Each end of a magnet rotor needs a closing ring. It shuts the space under the rotor's sleeve, supports the sleeve's end, and offers metal that can be drilled away when the rotor is balanced for 6,000 r/min. The rotor weighs about 0.27 kg.

Measured from the shaft's axis and the end of the magnets: the shaft is 12.97 mm across, the sleeve 26.4 mm inside. Both joints are glued. The magnets butt against the ring, which mustn't short their field. On the shaft there is 4 mm of seat beyond the magnets at the rear end. At the front end a collar on the shaft, 17.5 mm across, stands 3 mm from the magnets, and the ring fills that gap. The rotor runs at up to about 120 °C.

Two a motor make 20,000 a year.

Steel here would lead the magnets' field round their ends, so the ring is aluminium, 6061-T6, which also drills cleanly. It is a plain round piece: turned and parted from bar, then faced to thickness, with no tool to pay for.

The bore is 13 mm, which leaves 0.03 mm on the shaft for retaining compound and keeps the ring central. The outside is 26.15 mm and leaves 0.25 mm on the diameter under the sleeve for epoxy.

At 3 mm thick it fills the gap at the front, fits the 4 mm of seat at the rear and has depth for balancing. A hole drilled 3 mm across and 2 mm deep to its point, 11 mm from the axis, clears the collar by 0.75 mm and leaves 1 mm of metal over the magnets. With a 118° point it takes out 9.9 mm³ × 0.0027 = 0.027 g, or 0.29 g·mm. For a 0.27 kg rotor, a balance grade of 2.5 mm/s at 6,000 r/min allows about 1.1 g·mm, so one hole corrects about a quarter of that.

All edges have 0.3 mm chamfers, so the ring goes on either way round.

The model, in CadQuery:

```python
"""Balance ring."""

import cadquery as cq

STATOR_BORE = 27.8
AIR_GAP = 0.45
CORE_BORE = 13
SLEEVE_T = 0.25
SLEEVE_D = round(STATOR_BORE - 2 * AIR_GAP, 1)  # a stock tube
SLEEVE_BORE = SLEEVE_D - 2 * SLEEVE_T
SLEEVE_BOND = 0.25  # play for the epoxy
BALANCE_T, BALANCE_D, BALANCE_BORE, BALANCE_CHAMFER = 3, SLEEVE_BORE - SLEEVE_BOND, CORE_BORE, 0.3

result = (
    cq.Workplane("XY")
    .circle(BALANCE_D / 2)
    .circle(BALANCE_BORE / 2)
    .extrude(BALANCE_T)
    .edges("%CIRCLE")
    .chamfer(BALANCE_CHAMFER)
)
```
